Two spring tubes tension the chains of a pipe-cutting carriage, and both hang from a single rod across its front. That rod is your part, 150 a year.

It lies in four welded lugs, each 10 mm thick with a 14.3 mm hole, centred 32 and 94 mm to either side of the middle. Outside the lugs, at 110.5 mm each side, sits the eye of a spring tube, 22 mm wide with a 14 mm hole. The eyes swing a few degrees as the chain length varies. Each pulls with 5 kN in normal use and 6.5 kN when its spring reaches the stop. The rod has to come out by hand tools on site, and neither it nor the eyes may wander sideways.

Each eye pulls 16.5 mm outside the middle of its outer lug, so 6.5 kN bends the rod with 107 N m. At 13.95 mm diameter that is about 400 MPa. I take 42CrMo4 hardened and tempered to about 34 HRC, which leaves a factor of two to yield.

The diameter stays plain from end to end, so the rod slides through all four lugs and both eyes from one side. It has 0.05 mm play in the eyes.

A clip groove 10 mm in diameter lies 0.3 mm outside each eye, at 121.8 from the middle. The two clips keep rod and eyes in place and pull off with pliers. The grooves lie outside the load, so they don't weaken the bent section. With 3 mm of land beyond each groove the rod is 252 mm long. It is made from bright bar, grooved on the lathe, tempered, ground and blackened.

CAD program (CadQuery, mm):

```python
"""Eye rod."""

import cadquery as cq

RUN = 0.05  # play of a running fit, taken off the shaft
PIN_D = 14
CLIP = {8: (16, 1), 10: (20, 1.2), 12: (23, 1.3)}  # DIN 6799: outside and thickness, by the groove's diameter
EYE_X = 110.5
EYE_W = 22


def clipped_pin(d, groove, z0, z1):
    """A pin with a clip groove outside each of z0 and z1."""
    w = CLIP[groove][1] + 0.05
    pin = cq.Workplane("XY", origin=(0, 0, z0 - w - 3)).circle(d / 2).extrude(z1 - z0 + 2 * (w + 3))
    for z in (z0 - w, z1):
        pin = pin.cut(cq.Workplane("XY", origin=(0, 0, z)).circle(d).circle(groove / 2).extrude(w))
    return pin.edges("%CIRCLE").edges(cq.selectors.RadiusNthSelector(-1)).chamfer(0.3)


ROD_CLIP = EYE_X + EYE_W / 2 + 0.3

result = clipped_pin(PIN_D - RUN, 10, -ROD_CLIP, ROD_CLIP)
```
